Cover for the opening in a robot's wrist housing, through which mechanics reach a drive unit. 100 a year, in air with sap and dripping water.

The housing is a barrel of 75 mm outside diameter round the z axis; a side branch leaves toward +x, with its axis at z = 0. The barrel is open at the top, with a flat rim at z = 46. At the back, behind x = -10, it is cut away down to z = -24, with an 8 mm inside corner radius. Four M3 threads in the rim lie on a 33.3 mm radius, at ±45° and ±100° from +x. Above the rim, wires fill a radius of 28 mm up to z = 49.

Self-adhesive foam tape, 1.4 mm thick, seals the seam and should be pressed by about 30%. On one of the robot's two wrists a 20 mm knob is stuck on the middle of the top. The cap bears no other load.

The cap has to close a top and a back in one piece, along a seam that turns a corner. Printing that shape in PA12 powder needs no mould, which suits 100 a year, and paint seals the surface.

It continues the barrel at 75 mm outside, with a 2.5 mm wall. The top is at z = 55, so its inside at 52.5 clears the wires. The edge is rounded by 6 mm, which leaves a flat of 63 mm for the knob.

The cap stays 1 mm off the housing all along the seam, which presses the 1.4 mm tape by about 30%. Four collars, 1 mm high and 5.4 mm across, stand on the rim at the screws. Without them, tightening would crush the tape and bend the cap.

Each screw passes through a solid pillar with its head seat at z = 49. An M3 cap head is 3 mm high and so ends 3 mm below the top.

The screw holes lie inside the line of the tape. Past a dry screw, water that stands in the head's pocket could creep down the 0.2 mm gap round the shank and past the collar to the drive unit. Each screw therefore goes in with silicone sealant under its head, which closes the gap at its upper end. It is a neutral-cure silicone, as the acetic acid from the common kind corrodes copper. Whenever the cap has been off, the old sealant is cleaned away and renewed.

The model, in CadQuery:

```python
"""Wrist cap."""

import math
import cadquery as cq

CLEAR = {3: 3.4, 4: 4.5, 5: 5.5, 6: 6.6, 8: 9, 10: 11}


class SMALL:
    """One size of joint cartridge, in its own frame: z = 0 is its output face, and the motor lies below. The cap uses only r and head."""

    r = 37.5  # outside
    head = -19  # the casting's end face


WRIST_DROP = 66
SEAM = 1
CAP_COLLAR = 5.4
WRIST_TOP, WRIST_RIM, WRIST_SPLIT, WRIST_SILL, WRIST_CORNER, WRIST_CAP_SCREW_R = 55, 46, -10, -24, 8, 33.3
CAP_WALL = 2.5
CAP_SEAT = 3


def ring(r, count, first=0):
    return [(r * math.cos(a), r * math.sin(a)) for a in (math.radians(first + 360 * k / count) for k in range(count))]


def post(d, height, z, spots=((0, 0),)):
    return cq.Workplane("XY", origin=(0, 0, z)).pushPoints(spots).circle(d / 2).extrude(height)


WRIST_END = -WRIST_DROP - SMALL.head
WRIST_CAP_SCREWS = [p for a in (45, 100) for s in (-1, 1) for p in ring(WRIST_CAP_SCREW_R, 1, s * a)]


def hollow(r, low, high, crown):
    return post(2 * r, high - low, low).faces(">Z").edges().fillet(crown)


def wrist_opening(gap):
    """What the cap takes from a wrist housing: its top and its back."""
    split, sill, rim = WRIST_SPLIT - gap, WRIST_SILL + gap, WRIST_RIM + gap
    corner = WRIST_CORNER - gap
    return (
        cq.Workplane("XZ")
        .moveTo(-60, sill)
        .lineTo(split - corner, sill)
        .tangentArcPoint((split, sill + corner), relative=False)
        .lineTo(split, rim - gap)
        .tangentArcPoint((split + gap, rim), relative=False)
        .lineTo(60, rim)
        .lineTo(60, 100)
        .lineTo(-60, 100)
        .close()
        .extrude(60, both=True)
    )


inside = hollow(SMALL.r - CAP_WALL, WRIST_END - 1, WRIST_TOP - CAP_WALL, 3.5).cut(
    post(8, 12, WRIST_RIM, WRIST_CAP_SCREWS)
)

result = (
    hollow(SMALL.r, WRIST_END, WRIST_TOP, 6)
    .cut(inside)
    .intersect(wrist_opening(SEAM))
    .union(post(CAP_COLLAR, SEAM, WRIST_RIM, WRIST_CAP_SCREWS))
    .cut(post(CLEAR[3], CAP_SEAT, WRIST_RIM, WRIST_CAP_SCREWS))
    .cut(post(6, 12, WRIST_RIM + CAP_SEAT, WRIST_CAP_SCREWS))  # each head is bedded in neutral-cure silicone, as the tape runs outside the holes
)
```
